Removable left cover of a pusher glider's motor pod. y is aft from the nose, z up from the skid under the tail, x left of centre.
- Shaft line: passes y 486, z 162, and drops 4° toward the front. Motor, carrier, lugs and driver are measured along it and square to it, so the lug holes stand at y 470.2, z 170.2 and y 471.5, z 151.7.
- Right shell: meets this one at x 0 and stays glued to the aircraft. Below z 125.5 a fixed foot takes over; this cover must come off to the left with a screwdriver.
- Motor: 27.7 mm diameter, 26 mm long, from y 437 to 463, up to 19 A; needs cooling air.
- Motor carrier behind it: 29.6 mm across, 2 mm thick, four arms at 45°. Two lugs, 2.5 mm thick with 2.4 mm holes, lie in the centre plane at y 470.8, 9.3 mm above and below the shaft.
- Propeller driver, 11 mm thick, begins at y 475. Stay ahead of y 478.
- Three 2.6 mm wires come up from the foot and must not touch the turning motor.
- Thrust 7.5 N. 20,000 a year.

Owners will open this cover to change a motor, so it is held by screws alone. It is an ABS moulding with a 1.4 mm wall, half an egg 35 mm thick on the upper part of a strut.

Two screws go in from the left at z 130, just above the seam, so their bosses come away with the cover. Two more come from the right into bosses here, close the pod's tail and clamp the carrier's lugs on the way. A ribbed groove holds the carrier's two left arms and is open between them for air.

Seven slots in the nose give about 85 mm² on this side. The air leaves by a 19 mm mouth, 4 mm clear of the driver all round. A floor 14.8 mm below the shaft lies between the wires and the motor, whose radius is 13.85 mm. It starts at y 430, 7 mm ahead of the motor, because the wires come up just there: a floor from y 440 would leave the motor's front 3 mm bare, and a slack wire could touch it. The right shell's designer is asked to bring that shell's half of the floor forward by 10 mm, from y 440 to y 430; without that, the motor's front stays bare on the right. Two small pins align the shells, and the lower edge has draft, so the cover slides off the foot without binding.

The model, in CadQuery:

```python
"""Left pod shell."""

import math
import cadquery as cq

THRUST_Z, THRUST_TILT = 162, 4  # the pod is canted nose down about the propeller's seat, which aims the thrust nearer to the centre of mass
POD = [(404, 0), (406, 5), (412, 10), (422, 14), (435, 16.8), (448, 17.6), (462, 16.8), (470, 14.8), (475, 12)]
POD_WALL, POD_MOUTH_R, POD_DRAFT = 1.4, 9.5, 0.03
PYLON = [(114, 404, 455, 7.5), (123, 407, 454, 7.5), (133, 415, 456, 7.5), (143, 421, 465, 7.5), (153, 424, 471, 7.5)]  # z, front, rear, half thickness
POD_SCREWS, POD_SEAT_X = [(420, 130), (440, 130)], 4  # from the left, raised above the seam
POD_SEAM_Z = 125.5  # the left shell ends above the foam, so that it comes off for a new motor
MOUNT_SCREW_Y, MOUNT_SCREW_R = 470.8, 9.3  # two screws from the right shut the pod's tail and clamp the motor plate's lugs
EGG_PINS = [(407.5, 162), (430, 175.5)]
WIRE_GUARD = (430, 457, 14.8, 1.1)  # a floor between the bell and the motor's wires, from 7 ahead of the bell: y0, y1, depth under the shaft, thickness
VENTS, VENT_PITCH, VENT_W, VENT_Y = 7, 3.2, 1.4, (409, 418)
PLATE_Y = 463
PLATE_T = 2
PLATE_D = 29.6
LUG_T = 2.5
RIB_GAP = 14
MOTOR_BASE_D = 25.6
PROP_Y = 486

CANT = cq.Location((0, PROP_Y, THRUST_Z), (1, 0, 0), THRUST_TILT) * cq.Location((0, -PROP_Y, -THRUST_Z))  # for the egg and all that is on the shaft
EGG_SIDE = cq.Plane(
    origin=CANT.toTuple()[0],
    xDir=(0, math.cos(math.radians(THRUST_TILT)), math.sin(math.radians(THRUST_TILT))),
    normal=(1, 0, 0),
)
SHAFT = (0, THRUST_Z, 0), (1, THRUST_Z, 0)  # in the coordinates of EGG_SIDE


def canted(y, z):
    return EGG_SIDE.toWorldCoords((y, z, 0)).toTuple()[1:]


MOUNT_SCREWS = [canted(MOUNT_SCREW_Y, THRUST_Z + k * MOUNT_SCREW_R) for k in (1, -1)]
POD_PINS = [canted(*pin) for pin in EGG_PINS]


def window(u0, u1, v0, v1, x=0):
    return (
        cq.Workplane(EGG_SIDE)
        .workplane(offset=x)
        .moveTo((u0 + u1) / 2, (v0 + v1) / 2)
        .rect(u1 - u0, v1 - v0)
    )


def pod_egg(wall=0):
    """The left half of the egg, or with wall of the room in it."""
    points = [cq.Vector(y, THRUST_Z + r, 0) for y, r in POD]
    tangents = [cq.Vector(0, 1, 0), cq.Vector(0.8, -0.6, 0)]
    if wall:
        profile = cq.Edge.makeSpline(points, tangents=tangents, scale=False)
        steps = [k * 0.99 / 16 for k in range(17)]
        points = [profile.positionAt(t) + profile.tangentAt(t).cross(cq.Vector(0, 0, 1)) * wall for t in steps]
        tangents = [profile.tangentAt(0), profile.tangentAt(0.99)]
    return (
        cq.Workplane(EGG_SIDE)
        .spline(points, tangents=tangents, scale=False)
        .lineTo(points[-1].x + 1, THRUST_Z)
        .close()
        .revolve(180, *SHAFT)
    )


def pylon(wall=0):
    """The left half of the strut, or with wall of the room in it."""
    sections = []
    for z, front, rear, half in PYLON:
        front, rear, half = front + 1.3 * wall, rear - 1.3 * wall, half - wall
        points, floor = [], z == PYLON[0][0]
        for t in (k * math.pi / 10 for k in range(11)):
            x = round(half * math.sin(t) * (1 + math.cos(t) ** 2 / 4), 6)
            points.append(cq.Vector(x, (front + rear) / 2 - (rear - front) / 2 * math.cos(t), z + floor * (wall + x * POD_DRAFT)))
        way = cq.Vector(1, 0, floor * POD_DRAFT) * (1.25 * half * math.pi / 10)
        side = cq.Edge.makeSpline(points, tangents=[way, way * -1], parameters=list(range(len(points))), scale=False)
        sections.append(cq.Wire.assembleEdges([side, cq.Edge.makeLine(points[-1], points[0])]))
    return cq.Workplane(obj=cq.Solid.makeLoft(sections))


def pod_room():
    """The room in a shell, with the shaft's opening."""
    mouth = window(POD[-1][0] - 4, POD[-1][0] + 1, THRUST_Z, THRUST_Z + POD_MOUTH_R).revolve(180, *SHAFT)
    return pod_egg(POD_WALL).union(pylon(POD_WALL)).union(mouth)


def pod_fittings():
    """The groove for the motor plate, the wires' guard, and screw and pin bosses, before they are trimmed to the shell."""
    rib, play, (y0, y1, under, thick) = 1, 0.05, WIRE_GUARD
    flank = [(PLATE_D / 2 + play, play), (MOTOR_BASE_D / 2 + 0.4, play + 0.15), (MOTOR_BASE_D / 2 + 0.4, rib), (18, rib + 0.4)]  # radius, and distance from the plate
    groove = [(r, PLATE_Y - gap) for r, gap in flank] + [(r, PLATE_Y + PLATE_T + gap) for r, gap in flank[::-1]]
    fittings = (
        cq.Workplane(EGG_SIDE)
        .polyline([(y, THRUST_Z + r) for r, y in groove])
        .close()
        .revolve(180, *SHAFT)
    )
    for half, deep, draft in ((25, RIB_GAP / 2, 0), (RIB_GAP / 2, 25, 1)):
        gap = window(PLATE_Y - 4, PLATE_Y + PLATE_T + 4, THRUST_Z - half, THRUST_Z + half)
        fittings = fittings.cut(gap.extrude(deep, taper=draft))
    guard = window(y0, y1, THRUST_Z - under - thick - 0.16, THRUST_Z - under, 9).extrude(-9, taper=0.5)
    screw_bosses = cq.Workplane("YZ", origin=(12, 0, 0)).pushPoints(POD_SCREWS).circle(3.7).extrude(-12, taper=1)
    pin_bosses = cq.Workplane("YZ", origin=(12, 0, 0)).pushPoints(POD_PINS).circle(2).extrude(-12, taper=1)
    mount_bosses = cq.Workplane("YZ", origin=(14, 0, 0)).pushPoints(MOUNT_SCREWS).circle(2.7).extrude(LUG_T / 2 - 14, taper=1)
    mount_holes = cq.Workplane("YZ").pushPoints(MOUNT_SCREWS).circle(0.9).extrude(8.5, taper=0.7)
    return (
        fittings.union(guard)
        .union(screw_bosses)
        .union(pin_bosses)
        .union(mount_bosses)
        .cut(mount_holes)
    )


def pod_openings():
    """Cooling slots and screw holes, formed from outside."""
    rows = [(k - (VENTS - 1) / 2) * VENT_PITCH for k in range(VENTS)]
    vents = (
        cq.Workplane(EGG_SIDE)
        .workplane(offset=3)
        .pushPoints([(sum(VENT_Y) / 2 + z * z / 18, THRUST_Z + z) for z in rows])
        .slot2D(VENT_Y[1] - VENT_Y[0], VENT_W)
        .extrude(17)
    )
    holes = cq.Workplane("YZ").pushPoints(POD_SCREWS).circle(1.2).extrude(12, taper=-0.7)
    seats = cq.Workplane("YZ", origin=(POD_SEAT_X, 0, 0)).pushPoints(POD_SCREWS).circle(2.2).extrude(12, taper=-1)
    return vents.union(holes).union(seats)


def pod_pins():
    """The pins of the left shell."""
    return cq.Workplane("YZ").pushPoints(POD_PINS).circle(0.9).extrude(-2).edges("<X").chamfer(0.3)


def above_seam():
    """All that lies above the seam of the left side, whose edges have draft."""
    edge = lambda x: (x, POD_SEAM_Z + 0.05 + x * POD_DRAFT)
    return (
        cq.Workplane("XZ", origin=(0, POD[0][0] - 5, 0))
        .polyline([edge(0), edge(30), (30, POD_SEAM_Z + 60), (-5, POD_SEAM_Z + 60), (-5, edge(0)[1])])
        .close()
        .extrude(-90)
    )


hollow = pod_room().cut(pod_fittings())

result = (
    pod_egg()
    .union(pylon())
    .cut(hollow)
    .cut(pod_openings())
    .union(pod_pins())
    .intersect(above_seam())
)
```
